A flail head hangs on a mower's lift frame by one 70 mm pin, about which it can roll. This plate holds the pin at the head's rear and is the face on which the head thrusts against the frame. Sizes are from the pin's axis, in mm.
- Rear face: runs on a bronze bush flange of 95 diameter.
- A second plate also holds the pin; its middle is 74.5 ahead of that rear face.
- Front face: two upright cheeks, 168 to 176 either side, are joined to it. They reach from 78 below to 141 above.
- A bridge plate lies on its upper edge, 141 above.
- Two rubber buffers, 40 in diameter and 30 high, hang under the bridge, 150 either side. Their axes are 15 behind the plate's rear face.
- Worst load, one end of the head against a stump: 9 kN of thrust and a couple of 5.5 kN m about the upright axis.
- Wet grass and grit. 150 a year.

The couple reaches the head as two opposite side forces where the plates hold the pin. With this plate 15 mm thick, their middles are 67 mm apart, so each force is 5.5 / 0.067 = 82 kN. On 70 × 15 mm of bore that presses with 78 MPa, which S355 bears easily.

The plate is laser-cut and flat, 370 mm wide and 227 mm high. It stands 9 mm outside the cheeks and 8 mm below them, which leaves a ledge for fillet welds. The buffers have a radius of 20 mm and their axes are only 15 mm behind the rear face, so they would run 5 mm into a plate with a straight upper edge. That edge therefore has two notches through the full thickness, 36 mm wide and 40 mm deep, centred 150 mm either side; the bridge lies on the rest of the edge. At the rear face a buffer is 26.5 mm wide, which leaves it nearly 5 mm either side to bulge. It is 30 mm high and screws up into the bridge by an 8 mm stud, so it needs 38 mm under the bridge to go in. The notches end flush with the cheeks' inner faces, so each cheek's inner weld stops below its notch and is 179 mm long instead of 219; the outer one keeps its full length.

The bore is 70.3 mm: the pin slides in, is lined up with the second plate and is then welded. Around it the face stays plain, because the bush's flange runs there. The outer corners and those at the foot of the notches have a 4 mm radius.

The part in CadQuery (millimetres):

```python
"""Mount plate, drawn lying on its rear face: x to the left, y up, z forward. The origin is 20 mm below the pin's axis."""

import cadquery as cq

ROLL_W = 20
ROLL_PIN = 70
BRIDGE_W = 161
MOUNT_T = 15
MOUNT_Y = 185
BUFFER_Y = 150
NOTCH = (36, 40)  # width and depth; a buffer and its stud go in under the bridge


def make_mount_plate():
    plate = (
        cq.Workplane("XY")
        .moveTo(0, (BRIDGE_W - 66) / 2)
        .rect(2 * MOUNT_Y, BRIDGE_W + 66)
        .extrude(MOUNT_T)
        .edges("|Z")
        .fillet(4)
    )
    # notches for the roll buffers, open at the top
    notches = (
        cq.Workplane("XY")
        .pushPoints([(x, BRIDGE_W + (10 - NOTCH[1]) / 2) for x in (-BUFFER_Y, BUFFER_Y)])
        .rect(NOTCH[0], NOTCH[1] + 10)
        .extrude(MOUNT_T)
        .edges("|Z")
        .fillet(4)
    )
    pin_hole = cq.Workplane("XY").moveTo(0, ROLL_W).circle((ROLL_PIN + 0.3) / 2).extrude(MOUNT_T)
    return plate.cut(notches).cut(pin_hole)


result = make_mount_plate()
```
